Two TO-247 transistors of a battery charger need cooling. Allow 20 W for the pair, in air drawn along the board at up to about 50 °C.

Use the board's top and the plane of the transistors' backs as datum. Their M3 screws are 34 apart along the air flow and 21.4 above the board; a 0.25 insulating pad lies between. The cooler stands on two insulating feet, 3 high, because live copper runs under it. M3 screws come up through board and feet, 56 apart and 4.25 behind the datum plane, and reach 7.4 past the feet. The lid is 75.9 above the board. The board ends 35.25 behind the datum plane, and plugs limit the length to 80. We build 4,000 a year.

The air runs one way along the board, so straight fins in that direction suit, and an extruded comb gives them cheaply. In 6063 it is sawn to 70, then drilled and tapped in a jig.

The comb is 34 deep and 64.8 high, so on its feet it ends 8 below the lid. Ten fins, 1.8 thick at 7 pitch, leave gaps of 5.2 by 26 deep. Nine gaps with about 55 of wetted outline over 70 make 0.035 m². At an assumed 20 W/m²K, 20 W then raises it by about 29 K, which still has to be tested.

The base is 8 thick. It holds the feet's M3 threads in its lower edge, 9 deep for screws that reach 7.4, and the upper edge has the same two. The transistors' threads sit opposite a gap between fins, 14 below mid-height, so the drill runs out into free air.

CAD program (FreeCAD, mm):

```python
"""Charger heat sink.

The origin is the middle of its flat face, 35.4 above the board's top and 0.25 behind the transistors' backs.
+x points away from the transistors, y runs along the air flow and +z points up.
"""

import FreeCAD as App
import Part
from FreeCAD import Vector

SINK_BASE, SINK_DEPTH, FINS, FIN_T, FIN_PITCH = 8, 34, 10, 1.8, 7  # the comb's section
SINK_H = (FINS - 1) * FIN_PITCH + FIN_T
FACE_TAP, EDGE_TAP = {3: 10, 5: 12}, 9  # depth of the threads in a sink


class Sink:
    def __init__(self, length, screws, devices):
        self.length = length
        self.screws = screws
        self.devices = devices


CHARGER_SINK = Sink(70, 56, 2)
DEVICE_PITCH = 34
DEVICE_DROP = 2 * FIN_PITCH


def above(pitch, at=Vector(0, 0, 0)):
    return [at - Vector(0, pitch / 2, 0), at + Vector(0, pitch / 2, 0)]


def spaced(count, pitch):
    return [(k - (count - 1) / 2) * pitch for k in range(count)]


def holes(spots, d, depth, direction):
    return [Part.makeCylinder(d / 2, depth, spot, direction) for spot in spots]


def sink_profile(length):
    """A comb along y: the flat face lies on x = 0 and the fins point to +x."""
    block = Part.makeBox(SINK_DEPTH, length, SINK_H, Vector(0, -length / 2, -SINK_H / 2))
    r = (FIN_PITCH - FIN_T) / 2
    y = -length / 2 - 1
    mouth = SINK_DEPTH + 1
    slots = []
    for z in spaced(FINS - 1, FIN_PITCH):
        low = Vector(SINK_BASE + r, y, z - r)
        high = Vector(SINK_BASE + r, y, z + r)
        end = Part.Arc(low, Vector(SINK_BASE, y, z), high).toShape()
        sides = Part.makePolygon([high, Vector(mouth, y, z + r), Vector(mouth, y, z - r), low])
        section = Part.Face(Part.Wire([end] + sides.Edges))
        slots.append(section.extrude(Vector(0, length + 2, 0)))
    profile = block.cut(slots).Solids[0]
    tips = [
        e for e in profile.Edges
        if abs(e.CenterOfMass.x - SINK_DEPTH) < 0.01 and abs(e.Length - length) < 0.01
    ]
    return profile.makeFillet(0.6, tips)


def device_spots(sink):
    return [Vector(0, y, -DEVICE_DROP) for y in spaced(sink.devices, DEVICE_PITCH)]


sink = CHARGER_SINK

taps = holes(device_spots(sink), 3, FACE_TAP[3], Vector(1, 0, 0))
for way in (-1, 1):
    spots = above(sink.screws, Vector(SINK_BASE / 2, 0, way * SINK_H / 2))
    taps += holes(spots, 3, EDGE_TAP, Vector(0, 0, -way))

result = sink_profile(sink.length).cut(taps)
Part.show(result)
```
